Beyond each bumper arm of a small rover, a bare pin sticks out sideways. This part covers it and extends the bumper past the tyre. Measure from the arm's outer face.

- The pin is aluminium, 10 mm in diameter and 52 mm long, with an M5 thread 12 mm deep in its end.
- The tyre's outer side lies at 55 mm; the part must reach beyond that and stay under 80 mm.
- The bumper bar on the arm's other side is 15 mm in diameter, and the two should line up.
- The tyre's tread passes 33 mm behind the pin's axis.
- A knock of 200 N acts at the outer tip, square to the pin. The pin is to carry the bending.
- Nothing may stand out at the tip to catch on cables.
- Make 80 a year, replaceable from outside.

The pin is strong enough for the knock, so this part is a sleeve that passes the load to it. I turn it from 15 mm acetal rod, to line up with the bar, and make it 60 mm long, 5 mm past the tyre.

A 10.2 mm bore, 52 mm deep, slides over the whole pin. The tip load then acts only 8 mm beyond the pin's end, and the M5 screw sees almost none of the bending. A 3 mm web closes the bore, and the screw clamps it against the pin. Its head sits in a counterbore 9 mm wide and 5 mm deep, flush with the tip.

The outer edge has a 0.8 mm chamfer, and the bore's mouth is countersunk so that the sleeve starts easily on the pin. One screw changes a worn end.

The part in CadQuery (millimetres):

```python
"""Bumper end."""

import cadquery as cq

M5_CLEAR = 5.5
BAR_D = 15
BAR_END_L = 60
BAR_EDGE = 0.8
BAR_CBORE_D = 9
BAR_CBORE = 5
BAR_WEB = 3
PIN_D = 10
PIN_PLAY = 0.2
PIN_SEAT = BAR_END_L - BAR_CBORE - BAR_WEB

result = (
    cq.Workplane("XY")
    .circle(BAR_D / 2)
    .extrude(BAR_END_L)
    .faces(">Z")
    .edges()
    .chamfer(BAR_EDGE)
    .faces("<Z")
    .edges()
    .chamfer(BAR_EDGE / 2)
    .faces(">Z")
    .workplane()
    .cboreHole(M5_CLEAR, BAR_CBORE_D, BAR_CBORE)
    .faces("<Z")
    .workplane()
    .cskHole(PIN_D + PIN_PLAY, PIN_D + BAR_EDGE, 90, depth=PIN_SEAT)
)
```
